On top of a manipulator's column, a bolted joint carries the whole slewing arm, and this part is its lower half. Take the centre of its top face as datum. A matching flange, 200 mm across, lies on that face with eight M10 bolts on a 172 mm circle, the first at 0 degrees. A bearing neck of 110 mm diameter passes through and hangs 83 mm below the datum. The column under it is a tube of 139.7 mm outside diameter and 6 mm wall; the M10 nuts, 16 mm across flats, sit outside that tube. At worst the arm bends the joint with 2.4 kN m, in any direction. It stands indoors, and 40 are made a year.

A flat ring does this job, so I cut it by laser from 15 mm S355 and weld it to the tube. It is 200 mm across like its mate, with eight 11 mm holes and a 110.6 mm bore that clears the neck by 0.3 mm all round.

The bending puts 4 x 2.4 kN m / (8 x 0.172 m) = 7.0 kN on the worst bolt. That bolt pulls 16 mm outside the tube wall, on a strip about 55 mm wide, which gives 55 MPa in 15 mm plate. The thickness is therefore more about a flat, stiff seat after welding than about strength.

The corners of the nuts stay about 7 mm from the tube, which leaves room for the weld. Outside the holes 8.5 mm of plate remains. The ring is painted with the column.

The part in FreeCAD (millimetres):

```python
"""Column flange. The origin is the centre of its underside, which stands on the tube; the datum, the centre of the top face, is at z = 15."""

import math
import FreeCAD as App
import Part
from FreeCAD import Vector

FLANGE_D, FLANGE_T, FLANGE_PCD = 200, 15, 172
NECK_D = 110
CLEAR = {3: 3.4, 4: 4.5, 5: 5.5, 6: 6.6, 8: 9, 10: 11, 12: 13.5, 16: 17.5}


def polar(r, turn):
    return r * math.cos(math.radians(turn)), r * math.sin(math.radians(turn))


def circle(pcd, count, start=0, z=0):
    return [Vector(*polar(pcd / 2, start + 360 * k / count), z) for k in range(count)]


def pierce(shape, d, *places):
    """Holes right through."""
    return shape.cut([Part.makeCylinder(d / 2, FLANGE_T + 2, p - Vector(0, 0, 1)) for p in places])


bore = NECK_D + 0.6

part = Part.makeCylinder(FLANGE_D / 2, FLANGE_T)
part = pierce(part, bore, Vector(0, 0, 0))
part = pierce(part, CLEAR[10], *circle(FLANGE_PCD, 8))

result = part
Part.show(result)
```
